We need a liner for a robot's near front wheel arch, to keep tyre spray out of the base. Heights are from the floor, "out" is from the robot's middle plane.

The axle is 102.5 high. The tyre, 205 across, fills 162 to 250 out and only spins. The drive's still nose, 64 across, passes through; a bought collar for a 70 mm hole closes the gap. The drive plate's face is 146 out, with two M4 threads 48 either side of the axle and 28 above it. The belly pan ends 156 out.

The shell's arch has a radius of 116 about the axle and runs open to the nose, 217 high and from 158 out, where its inner top corner is rounded to 45. The shell is 3 thick. At 238 high its faces are 240 out and 70 ahead of the axle, with an 85 corner, spreading 4° and 14° downward to the sill at 58. The liner goes in sideways through the arch. Fifty a year.

Only 6 mm lie between the pan's edge and the tyre. I make the back wall 2 mm thick, from 156.5 to 158.5 out, which leaves 0.5 mm to the pan and 3.5 mm to the tyre. The rim has an outer radius of 115.5 mm, so it passes the arch, and an inner one of 113.5 mm, 11 mm clear of the tread.

The outline follows the inside of the leaning shell with 0.5 mm to spare, and is open at the nose and below. With two bosses that reach 10.5 mm behind the back wall, that is a shape for printing: at 50 a year a mould for one corner does not pay. I choose nylon powder, PA12, which is tough enough for grit and water.

The bosses reach the drive plate and take M4 screws. The rim is notched at its top front corner, so that it gets past the rounded corner of the shell on its way in. Left open, the notch is a hole into the base just outside the tread: 21.5 mm high and 12 to 18 mm wide in the back wall, and running on some 40 mm outward in the ceiling. That is too wide for a bead of silicone, and spray gets in. So I close it with walls 1.5 mm thick, printed in one with the liner: a floor, a web across the rim, and a curved wall that runs forward to the shell. The curve has a radius of 44.5 mm, 0.5 mm inside the shell's rounded corner, so it still passes the arch, and leaves only a seam for the silicone. These walls stay 5 mm clear of the tread.

CAD program (CadQuery, mm):

```python
"""Near front wheel well."""

import math
import cadquery as cq

CLEAR = {2.5: 2.9, 3: 3.4, 4: 4.5, 5: 5.5, 6: 6.6, 8: 9}
WHEEL_D = 205
WHEELBASE = 500
AXLE_X = -WHEELBASE / 2
AXLE_Z = WHEEL_D / 2
DRIVE_PLATE_T = 6
# lines a wheel arch
WELL_Y = 156.5
WELL_T = 2
WELL_GAP = 0.5
WELL_HUB = 70
WELL_BOSS = 11
WELL_SCREW_X = 48
WELL_SCREW_Z = 28
WELL_NOTCH = (16, 22)
WELL_NOTCH_T = 1.5
TUBE = 30
BEAM_Y = 125
DRIVE_Y = BEAM_Y + TUBE / 2 + DRIVE_PLATE_T
WALL = 3
SILL = 58
WAIST = 238
# at the waist; leans in degrees
LOWER_FRONT, LOWER_REAR, LOWER_HALF = -320, 305, 240
LOWER_NOSE, LOWER_TAIL, LOWER_SIDE = 14, 8, 4
LOWER_FRONT_R, LOWER_REAR_R = 85, 55
ARCH_R = 116
ARCH_IN = 158
ARCH_TOP = 217
ARCH_CORNER = 45
SIDES = (-1, 1)


def tan(angle):
    return math.tan(math.radians(angle))


def cos(angle):
    return math.cos(math.radians(angle))


def plan(z, x0, x1, half, front_r, rear_r):
    """A level outline with one radius at the front corners and another at the rear."""
    return (
        cq.Sketch()
        .rect(x1 - x0, 2 * half)
        .vertices("<X")
        .fillet(front_r)
        .reset()
        .vertices(">X")
        .fillet(rear_r)
        .reset()
        .moved(cq.Location(((x0 + x1) / 2, 0, z)))
    )


WELL_HOLES = [(side * WELL_SCREW_X, WELL_SCREW_Z) for side in SIDES]


def lower_front(z):
    return LOWER_FRONT - (WAIST - z) * tan(LOWER_NOSE)


def lower_rear(z):
    return LOWER_REAR + (WAIST - z) * tan(LOWER_TAIL)


def lower_half(z):
    return LOWER_HALF + (WAIST - z) * tan(LOWER_SIDE)


def lower_plan(z, inset=0):
    return plan(
        z,
        lower_front(z) + inset / cos(LOWER_NOSE),
        lower_rear(z) - inset / cos(LOWER_TAIL),
        lower_half(z) - inset / cos(LOWER_SIDE),
        LOWER_FRONT_R - inset,
        LOWER_REAR_R - inset,
    )


def lower_skin(inset=0):
    return cq.Workplane("XY").placeSketch(lower_plan(SILL, inset), lower_plan(WAIST, inset)).loft()


def arch_from_side(y, inset=0):
    r, top = ARCH_R - inset, ARCH_TOP - inset
    step = math.sqrt(r**2 - (top - AXLE_Z) ** 2)
    return (
        cq.Workplane("XZ", origin=(0, y, 0))
        .moveTo(AXLE_X - 140, 30)
        .lineTo(AXLE_X - 140, top)
        .lineTo(AXLE_X - step, top)
        .threePointArc((AXLE_X, AXLE_Z + r), (AXLE_X + r, AXLE_Z))
        .lineTo(AXLE_X + r, 30)
        .close()
        .extrude(-110)
    )


def nose_notch(grown=0):
    """Room for the rounded corner of the shell's front arch, as the liner goes in past it; grown by a wall, it holds the walls that close the notch."""
    x, y = lower_front(ARCH_TOP), ARCH_IN + ARCH_CORNER
    # the way through the arch
    way = (
        cq.Workplane("YZ", origin=(x, y, ARCH_TOP - ARCH_CORNER))
        .circle(ARCH_CORNER - WELL_GAP - grown)
        .extrude(100, both=True)
    )
    return (
        cq.Workplane("XY")
        .box(60, 60, 60, centered=False)
        .translate((x + WELL_NOTCH[0] + grown - 60, y - 60, ARCH_TOP - WELL_NOTCH[1] - grown))
        .cut(way)
    )


def wheel_well():
    """Keeps spray out of the base. Drawn on the far side, at +y, with the front at -x and x = 0 midway between the axles; the near one is its mirror image. It goes in sideways through its own arch, and is screwed to the drive plate. The bead of silicone that closes its seams with pan and shell is left out"""
    # the wheel's room, less the walls that close the notch
    room = arch_from_side(WELL_Y + WELL_T, WELL_GAP + WELL_T).cut(nose_notch(WELL_NOTCH_T))
    axle = cq.Workplane("XZ", origin=(AXLE_X, WELL_Y + WELL_T, AXLE_Z))
    bosses = axle.pushPoints(WELL_HOLES).circle(WELL_BOSS / 2).extrude(WELL_Y + WELL_T - DRIVE_Y)
    screws = axle.pushPoints(WELL_HOLES).circle(CLEAR[4] / 2).extrude(20)
    hub = axle.circle(WELL_HUB / 2).extrude(WELL_T)
    return (
        arch_from_side(WELL_Y, WELL_GAP)
        .cut(room)
        .intersect(lower_skin(WALL + WELL_GAP))
        .cut(nose_notch())  # passes the corner of the nose
        .union(bosses)
        .cut(screws)
        .cut(hub)
    )


result = wheel_well().mirror("XZ")
```
